A toy's cross shaft is built from loose halves: a 4 × 2 mm bar, and two half-posts that lie against its flat to complete a 4 mm square with corners rounded to 5.26 mm across. This piece binds them so that they turn as one. It lies between a gear's face at 0 and a wheel's shoulder at 8.05 mm. One post reaches 2.9 mm in from the gear, the other 4.6 mm from the wheel. Held legs put 113 N mm through the joint. Other gears turn 5.0 mm from the shaft's axis. A child slides it on by hand, either way round, and we use 200,000 a year.

Twisting tries to pry the bar off the posts. With the flat's edge 2 mm from the axis, the force is 113 / 2 = 57 N, and a closed ring holds that in tension. The shorter post gives it about 2.5 mm of full length, so the two walls carry 57 / (2 × 1.1 × 2.5) = 10 MPa. That leaves ABS room for some bending as well, and nothing rubs here that would call for acetal.

The ring is injection moulded and parts round its middle. The bore is 5.3 mm there and opens by 0.6° a side toward both ends, with a chamfer at each mouth, so it slides on either way round. At 7.85 mm long it has 0.1 mm free at each end, and its 7.7 mm outside clears the neighbouring gears by over 1 mm.

CAD program (FreeCAD, mm):

```python
"""Shaft ring, along z. z = 0 is its middle, 4.025 mm from the gear's face."""

import FreeCAD as App
import Part
from FreeCAD import Vector
from math import radians, tan

DRAFT = 0.6
LEAD_IN = 0.3
OUTPUT_X = 0.55
POST_SHOULDER = 7.5
SLEEVE_D = 7.7
SLEEVE_BORE = 5.3
SLEEVE_L = POST_SHOULDER + OUTPUT_X - 0.2


def turned(points):
    """A body of revolution from its outline (r, z), about the z axis."""
    wire = Part.makePolygon([Vector(r, 0, z) for r, z in [*points, points[0]]])
    return Part.Face(wire).revolve(Vector(0, 0, 0), Vector(0, 0, 1), 360)


outer, bore, half = SLEEVE_D / 2, SLEEVE_BORE / 2, SLEEVE_L / 2
lean = half * tan(radians(DRAFT))
ring = turned([
    (bore, 0),
    (bore + lean, LEAD_IN - half),
    (bore + lean + 0.1, -half),
    (outer - lean, -half),
    (outer, 0),
    (outer - lean, half),
    (bore + lean + 0.1, half),
    (bore + lean, half - LEAD_IN),
])

result = ring
Part.show(result)
```
